A drone's two-bladed folding propeller, 915 mm across, turns anticlockwise seen from above; this is one blade. It swings on an 11.92 mm pin, 38 mm from the shaft, in an 11 mm gap between 28 mm thrust washers, and the hub's block begins 19 mm inboard of the pin. An aluminium eye, 3 mm thick and 28 mm wide, lies in the root from 14 mm inboard to 38 mm outboard of the pin and takes a little over half the pull. Each blade lifts 53 N at 2,750 rpm and up to 98 N at 3,900 rpm, where it pulls with 6.1 kN. It meets pesticide, rain and sun. 1,800 a year.

Stiffness and resistance to chemicals lead to PPS with 40 % glass, injection-moulded round the eye; 1,800 a year carry the mould.

The root is 11 mm thick to fill the gap, and its end is rounded at 17.5 mm about the pin, which clears the hub's block by 1.5 mm. The bore is reamed to 12 mm. I gate at the root's end, so the melt joins again on the outboard side of the bore, where the pin doesn't press.

Outboard, the root blends into a solid aerofoil. The chord grows to 94 mm and narrows to 42.5 at the tip, 419.5 mm from the pin. Pitch falls from 17 to 6.3 degrees, as the air speed rises along the blade. Thickness goes from 6.5 to 2.2 mm, to keep mass away from the tip. Most of the thickness lies near the leading edge, which brings the mass forward against flutter.

The part in build123d (millimetres):

```python
"""Blade CCW."""

import functools
import math
from build123d import *

PROP_R = 457.5
PIVOT_X = 38
BLADE_ROOT_T = 11
BLADE_ROOT_W = 34
BUSH_D = 12
BLADE_ROWS = [(40, 20, -22, 4, 6.3), (62, 26, -36, 15, 6.5), (88, 32, -50, 17, 6.5), (118, 35, -57, 15.5, 6.5), (150, 36, -58, 13.5, 6.5), (185, 36, -55, 11.8, 6.3), (220, 35, -51, 10.4, 5.9),
              (255, 34, -46, 9.3, 5.3), (290, 32.5, -40.5, 8.4, 4.7), (325, 30.5, -35, 7.7, 4.1), (360, 28, -29.5, 7.1, 3.4), (390, 25.5, -24.5, 6.7, 2.8), (PROP_R - PIVOT_X, 23, -19.5, 6.3, 2.2)]
BLADE_CAMBER = 0.02  # of the chord
BLADE_SHANK = 22
EYE_T, EYE_W, EYE_END, EYE_CORNER, EYE_KEY_D = 3, 28, 38, 10, 5  # a metal eye is moulded into the root
EYE_KEYS = [(x, y) for x in (19, 29) for y in (-6, 6)]
EYE_PIN_X, EYE_PIN_D, EYE_SEAT_D = 11, 3, 5  # a stepped pin of the mould clocks the eye and holds it in the middle; the washers cover its mark
CHORD = (0, 0.03, 0.09, 0.2, 0.35, 0.55, 0.75, 0.91, 0.97, 1)  # from the leading edge
FOIL = (0.3, 0.62, 0.88, 1, 0.92, 0.56, 0.27, 0.15, 0.12, 0.1)  # thickness there: with its mass at 37 % of the chord the blade is free of flutter to 4700 rpm
SHANK = (0.3, 0.8, 1, 1, 1, 1, 1, 1, 0.8, 0.3)


def blade_stations():
    """For each section: its span, and (y, middle z, half thickness) from the leading to the trailing edge."""
    half = BLADE_ROOT_W / 2
    rows = [(BLADE_SHANK, half, -half, 0, BLADE_ROOT_T), *BLADE_ROWS]
    out = []
    for span, lead, trail, pitch, thick in rows:
        foil = min(1, (span - BLADE_SHANK) / 50)
        points = []
        for u, a, b in zip(CHORD, FOIL, SHANK):
            y = lead + (trail - lead) * u
            camber = foil * 4 * BLADE_CAMBER * (lead - trail) * u * (1 - u)
            points.append((y, y * math.tan(math.radians(pitch)) + camber, max(thick / 2 * (a * foil + b * (1 - foil)), 0.45)))
        out.append((span, points))
    return out


def blade_section(span, points):
    upper = [(span, y, z + t) for y, z, t in points]
    lower = [(span, y, z - t) for y, z, t in points][::-1]
    return Face(Wire([Edge.make_spline([Vector(p) for p in upper], parameters=list(CHORD)), Edge.make_line(upper[-1], lower[0]),
                      Edge.make_spline([Vector(p) for p in lower], parameters=[1 - u for u in CHORD[::-1]]), Edge.make_line(lower[-1], upper[0])]))


@functools.cache
def blade_outside():
    with BuildPart() as blade:
        with BuildSketch():
            with Locations((BLADE_SHANK / 2 + 2, 0)):
                SlotCenterToCenter(BLADE_SHANK + 4, BLADE_ROOT_W + 1)
            split(bisect_by=Plane.YZ.offset(BLADE_SHANK + 1), keep=Keep.BOTTOM)
        extrude(amount=BLADE_ROOT_T / 2, both=True, taper=2)
        loft([blade_section(*station) for station in blade_stations()])
    return blade.part


@functools.cache
def make_blade_eye():
    """It takes over half of the blade's 6.1 kN pull at 3900 rpm (220 MPa at the bore's edge, 45 in the plastic), and the melt keys through its holes."""
    with BuildPart() as eye:
        with BuildSketch() as outline:
            Rectangle(EYE_END, EYE_W, align=(Align.MIN, Align.CENTER))
            fillet(outline.vertices().group_by(Axis.X)[-1], EYE_CORNER)
            Circle(EYE_W / 2)
        extrude(amount=EYE_T / 2, both=True)
        Hole(BUSH_D / 2)
        with Locations(*EYE_KEYS):
            Hole(EYE_KEY_D / 2)
        with Locations((EYE_PIN_X, 0)):
            Hole(EYE_PIN_D / 2)
    return eye.part


def blade_pins():
    """The room of the mould's pins: one through the bore, and the stepped one."""
    with BuildPart() as pins:
        Cylinder(BUSH_D / 2, BLADE_ROOT_T + 2)
        with Locations((EYE_PIN_X, 0)):
            Cylinder(EYE_PIN_D / 2, EYE_T)
        with Locations(*[(EYE_PIN_X, 0, side * (EYE_T + BLADE_ROOT_T) / 2) for side in (-1, 1)]):
            Cylinder(EYE_SEAT_D / 2, BLADE_ROOT_T)
    return pins.part


@functools.cache
def make_blade_ccw():
    """A solid aerofoil, moulded over its eye and gated at the tail, so that the melt meets on the bore's unloaded side."""
    with BuildPart() as blade:
        add(blade_outside())
        add(make_blade_eye(), mode=Mode.SUBTRACT)
        add(blade_pins(), mode=Mode.SUBTRACT)
    return blade.part


result = make_blade_ccw()
```
